In the last stage of a drum motor's gearbox, six planets turn on pins that stand still. This part holds the pins and passes their force to the standing gear shaft. Heights count from the plane on which the pins' shoulders rest, plus toward the planets.

- Pins: knurled tails 7.05 mm across and 11 mm long, with 8 mm shoulders, on a radius of 34.85 mm at 0, 58.06, 120, 178.06, 240 and 298.06°.
- Planets: 23.5 mm across the tips, from +0.2 up; they may rub only near their pins.
- Shaft: steel hexagon, 22 mm across flats, from -2.5 to +17.5, with 21 mm rounds beyond both ends.
- A turning hollow sun leaves a room of 38.8 mm diameter inside it, from +0.2 up.
- Behind, a turning hub 43 mm across ends at -7.5, inside a rim of 99 mm bore.
- Load in a jam: 245 N on each pin, 51 Nm together.
- Warm oil; 20,000 a year.

Six pins at odd angles and a shaft that must not slip point to one casting. Aluminium is die cast round the steel shaft, so there is no joint to machine or tighten. The hub reaches 3 mm past each end of the hexagon, which locks it lengthwise. Its wall is 4 mm over the flats, and at about 31 mm across it stands freely inside the hollow sun.

The disc is 88 mm across and 4 mm thick. Around each pin a boss of about 14 mm gives 12 mm of depth, because a pin loaded on one side needs length to stay upright. The bosses stand 1.5 mm proud, so planets touch nothing else. Behind the disc a ring-shaped rib joins them, outside the turning hub.

The holes are cored, then drilled and reamed to 7 mm in a jig on the shaft's journal. That places the planets from the axis they work round, and not from the casting.

CAD program (CadQuery, mm):

```python
"""Fixed carrier. z = 0 on the bosses that the last planets lie on."""

from math import cos, radians, sin
import cadquery as cq

BEARING_W = 10
BEARING_AT = 12
BEARING_SPAN = 50
COLLAR_D = 21
HEX = 22
HEX_L = 20
RING_Z = 60
LAST_SUN_Z = 33
LAST_PLANETS = 6
LAST_ORBIT = 34.85
LAST_TAIL_D = 7
GAP = 1.5
WALL = 3
FIXED_D = 88
FIXED_T = 4
FIXED_H = 12
BEARING_2_AT = BEARING_AT + BEARING_SPAN
GEAR_HUB = BEARING_2_AT + BEARING_W + 1
HEX_AT = GEAR_HUB + 2 + WALL
FIXED_AT = GEAR_HUB + 2 + FIXED_T + GAP
LAST_ANGLES = [k * (LAST_SUN_Z + RING_Z) // LAST_PLANETS * 360 / (LAST_SUN_Z + RING_Z) for k in range(LAST_PLANETS)]


def polar(radius, angle):
    return radius * cos(radians(angle)), radius * sin(radians(angle))


def revolved(*corners):
    """A solid about z, from its section's corners: (r, z), or (r, z, fillet radius)."""
    points = [c[:2] for c in corners]
    section = cq.Sketch().polygon(points + points[:1])
    for r, z, size in [c for c in corners if len(c) == 3]:
        section = section.reset().vertices(cq.selectors.NearestToPointSelector((r, z, 0))).fillet(size)
    return cq.Workplane("XZ").placeSketch(section.reset()).revolve(360, (0, 0, 0), (0, 1, 0))


def lean(depth):
    """How far a die casting's inside wall leans over its depth; an outside wall takes half."""
    return abs(depth) ** 0.5 / 6


def make_gear_shaft():
    """The shaft's hexagon and the collars beside it, in the carrier's frame."""
    start, end = -FIXED_H, top + 1
    hex_start = HEX_AT - FIXED_AT
    hex_end = hex_start + HEX_L
    hexagon = (
        cq.Workplane("XY", origin=(0, 0, start))
        .polygon(6, HEX / cos(radians(30)))
        .extrude(end - start)
    )
    return revolved((0, start), (COLLAR_D / 2, start), (COLLAR_D / 2, hex_start, 0.4), (HEX, hex_start),
                    (HEX, hex_end), (COLLAR_D / 2, hex_end, 0.4), (COLLAR_D / 2, end), (0, end)).intersect(hexagon)


boss, under, hub, top = LAST_TAIL_D / 2 + WALL + 0.5, -GAP - FIXED_T, HEX / 2 + FIXED_T, HEX_AT + HEX_L + WALL - FIXED_AT
planets = [polar(LAST_ORBIT, a) for a in LAST_ANGLES]

piece = revolved((0, top), (hub, top), (hub + lean(top) / 2, -GAP, 1.5), (FIXED_D / 2, -GAP), (FIXED_D / 2 - 0.2, under), (LAST_ORBIT + 2, under, 0.8),
                 (LAST_ORBIT + 1.5, 1 - FIXED_H), (LAST_ORBIT - 1.5, 1 - FIXED_H), (LAST_ORBIT - 2, under, 0.8), (0, under))

planet_boss = revolved((0, 0), (boss, 0), (boss + 0.2, -GAP), (boss - 0.3, -FIXED_H), (0, -FIXED_H))
for x, y in planets:
    piece = piece.union(planet_boss.translate((x, y, 0)))

piece = piece.cut(cq.Workplane("XY").pushPoints(planets).circle(LAST_TAIL_D / 2).extrude(FIXED_H, both=True))
piece = piece.cut(make_gear_shaft())  # cast round the shaft's hexagon

result = piece
```
